Four belts run round a thin-walled water tank and stop it from bulging. This piece is the belt's short side, across the tank's end: eight per machine, 96 a year.

Datum: the end wall's outer face, mid-width, at tank floor level.

- The tank is 2806 x 1906 mm outside. The belt's long sides, 100 mm deep and 50 mm high, meet this piece at 45° corners.
- The belts are centred at heights of 290, 590, 1020 and 1595 mm.
- Heater plugs, 87 mm across their corners, stick out of the wall at heights of 205 and 380 mm, which leaves the lowest belt 88 mm.
- A partition stands 115 mm outside the wall; the hot tank grows 1.2 mm toward it.

The lowest belt carries the most: 4.0 N/mm outward on all four sides with the tank brim-full. Stay below 140 MPa at 70 °C, in damp air.

In a closed belt the long sides bend the short ones through the corners, so the corner decides the size. Along the tubes' centre lines the belt measures 2.906 x 2.006 m, and 4.0 N/mm gives w(a³ + b³) / 12(a + b) = 2.2 kN m there. A 100 x 50 x 3 mm tube with its 100 mm pointing outward takes this at about 103 MPa, or 110 MPa with the pull from the long walls.

Laid this way the tube is only 50 mm high and passes between the heater plugs. It also leaves 15 mm to the partition, far more than the tank's growth.

Both ends are sawn at 45°, with the long edge, 2106 mm, on the outside. The full sections meet at the corner and the weld can carry the bending round it. That shuts the belt, so a 6 mm hole in the underside vents it during welding. It sits at mid-length, where little bending is left.

Stainless 304 grows with the tank wall and resists the damp.

The part in build123d (millimetres):

```python
"""End stiffener. The origin is the tube's middle: 50 mm outside the end wall, at the belt's height; -y points away from the tank."""

from build123d import *

BELT = (100, 50, 3)
TUBE_CORNER = 1.5  # outer corner radius, in walls
VENT_HOLE = 6  # lets the welding gas out of closed tubes
TANK_W = 1900
TANK_SHEET = 3
WALL_Y = TANK_W / 2 + TANK_SHEET
CUT = Mode.SUBTRACT


def about(size, middle=0):
    return middle - size / 2, middle + size / 2


def rounds(d, start, end, at=((0, 0),), plane=Plane.XY, mode=Mode.ADD):
    """Cylinders square to a plane."""
    with BuildSketch(plane.offset(start)) as circles:
        with Locations(*at):
            Circle(d / 2)
    extrude(circles.sketch, end - start, dir=plane.z_dir, mode=mode)


def holes(d, start, end, at=((0, 0),), plane=Plane.XY):
    if at:
        rounds(d, start, end, at, plane, CUT)


def pads(size, radius, start, end, at=((0, 0),), plane=Plane.XY, mode=Mode.ADD):
    """Rectangles with round corners, square to a plane."""
    with BuildSketch(plane.offset(start)) as outline:
        with Locations(*at):
            RectangleRounded(size[0], size[1], radius)
    extrude(outline.sketch, end - start, dir=plane.z_dir, mode=mode)


def prism(points, start, end, plane=Plane.XY, mode=Mode.ADD):
    with BuildSketch(plane.offset(start)) as outline:
        Polygon(*points, align=None)
    extrude(outline.sketch, end - start, dir=plane.z_dir, mode=mode)


def tube(section, length, mitred=False):
    """Rectangular tube along x, about the origin; mitres leave its -y side the longer."""
    wide, high, wall = section
    pads((wide, high), TUBE_CORNER * wall, *about(length), plane=Plane.YZ)
    pads((wide - 2 * wall, high - 2 * wall), (TUBE_CORNER - 1) * wall, *about(length), plane=Plane.YZ, mode=CUT)
    if mitred:
        end = length / 2
        prism([(-end - 1, -wide / 2 - 1), (end + 1, -wide / 2 - 1), (end - wide - 1, wide / 2 + 1), (wide - end + 1, wide / 2 + 1)], -high, high, mode=Mode.INTERSECT)


def vent(section):
    holes(VENT_HOLE, -section[1], 0)


section = BELT
length = 2 * (WALL_Y + BELT[0])
mitred = True

with BuildPart() as part:
    tube(section, length, mitred)
    vent(section)

result = part.part
```
